- Holds the smoked face window in a robot's head, without visible screws. Service staff pull the window out with a suction cup.
- Datum: middle of the window's rear face.
- Window: 147.5 × 85.5, bonded to this part.
- Head: a nylon shell with an opening of 140 × 78, corners 3.5. Behind the window its wall is 1.5 thick. The opening grows by 0.8% in room air and must still hold.
- A 12 mm camera lens comes from behind, 30 above the datum, to 3.5 from the window. Beside it, at x = ±15, two 8 mm microphone boots touch the window.
- An eye display, 128 wide, leaves 13.5 of depth, but only 7.5 at its two eyes, which lie within the middle 112. Keep its view open.
- 120 a year.

Spring catches in a thin frame, at this number, suit laser-sintered PA12: no tool, and the nylon bends without cracking.

The frame is 139.5 × 77.5 and 7 deep, so it enters the opening with 0.25 all round. The sides are 7 wide, top and bottom only 2.5, to keep the view open. A 15 mm notch clears the lens by 1.5.

A slit of 2 × 50 in each side frees a bar 2 thick. A barb on it, 8 wide, reaches 1.5 behind the edge of the opening. When the opening has grown to 141.1, 0.9 still catches at each end of a centred window. The barbs' slopes then stand 0.56 off the edge, so the window has that much play to the front and to each side. Slid to one side, it still catches by 0.4 at the far barb: it holds, but loosely. Snapping in bends the bar by 1.5, a strain of 12 × 2 × 1.5 / 48² = 1.6%, at about 20 N.

Both faces of the barb slope, so the frame also comes out with a pull. The bars lie 0.5 back from the window, so the adhesive can't lock them.

The part in FreeCAD (millimetres):

```python
"""Face frame. Bonded behind the face window. A barb on a spring bar at each end holds it in the head, dry or swollen, and a suction cup pulls it out"""

import FreeCAD as App
import Part
from FreeCAD import Vector

WALL = 3
PRINT_PLAY = 0.25
FACE_Z = -9
FACE_CORNER = 3.5
FACE_OPENING = (140, 78)
PANE_T = 1.5
FRAME_T, FRAME_RIM, FRAME_BAR, FRAME_SLIT, FRAME_BARB = 7, (7, 2.5), (2, 50), 2, (1.5, 8, 0.5)  # behind the face window
LENS_D, LENS_ROOM = 12, 1.5
CAMERA_Z = 21


def rounded_block(length, width, radius):
    """Block from -FRAME_T up to 0, centred on the Z axis, with rounded upright edges."""
    block = Part.makeBox(length, width, FRAME_T, Vector(-length / 2, -width / 2, -FRAME_T))
    upright = [e for e in block.Edges if e.BoundBox.ZLength > FRAME_T / 2]
    return block.makeFillet(radius, upright)


def slot(x, length, width):
    """Slot along Y through the frame, centred at x."""
    r, s, z = width / 2, (length - width) / 2, -FRAME_T
    wire = Part.Wire([
        Part.Arc(Vector(x + r, s, z), Vector(x, s + r, z), Vector(x - r, s, z)).toShape(),
        Part.LineSegment(Vector(x - r, s, z), Vector(x - r, -s, z)).toShape(),
        Part.Arc(Vector(x - r, -s, z), Vector(x, -s - r, z), Vector(x + r, -s, z)).toShape(),
        Part.LineSegment(Vector(x + r, -s, z), Vector(x + r, s, z)).toShape(),
    ])
    return Part.Face(wire).extrude(Vector(0, 0, FRAME_T))


wide, high = (side - 2 * PRINT_PLAY for side in FACE_OPENING)
(bar_t, bar_l), (barb, barb_w, land), edge, lip = FRAME_BAR, FRAME_BARB, FACE_OPENING[0] / 2, WALL - PANE_T

frame = rounded_block(wide, high, FACE_CORNER)
frame = frame.cut(rounded_block(wide - 2 * FRAME_RIM[0], high - 2 * FRAME_RIM[1], 2))
for side in (-1, 1):
    frame = frame.cut(slot(side * (wide / 2 - bar_t - FRAME_SLIT / 2), bar_l, FRAME_SLIT))
frame = frame.cut(Part.makeCylinder(LENS_D / 2 + LENS_ROOM, FRAME_T, Vector(0, CAMERA_Z - FACE_Z, -FRAME_T)))

relief_x, relief_y = 2 * bar_t + FRAME_SLIT, bar_l - FRAME_SLIT
for x in (-wide / 2, wide / 2):  # keeps the bars clear of the adhesive
    frame = frame.cut(Part.makeBox(relief_x, relief_y, 1, Vector(x - relief_x / 2, -relief_y / 2, -0.5)))

profile = [(wide / 2, -FRAME_T), (edge + barb, -lip - barb - land), (edge + barb, -lip - barb), (wide / 2, PRINT_PLAY - lip)]
points = [Vector(x, -barb_w / 2, z) for x, z in profile]
right_barb = Part.Face(Part.makePolygon(points + points[:1])).extrude(Vector(0, barb_w, 0))
left_barb = right_barb.mirror(Vector(0, 0, 0), Vector(1, 0, 0))

result = frame.multiFuse([right_barb, left_barb]).removeSplitter()
Part.show(result)
```
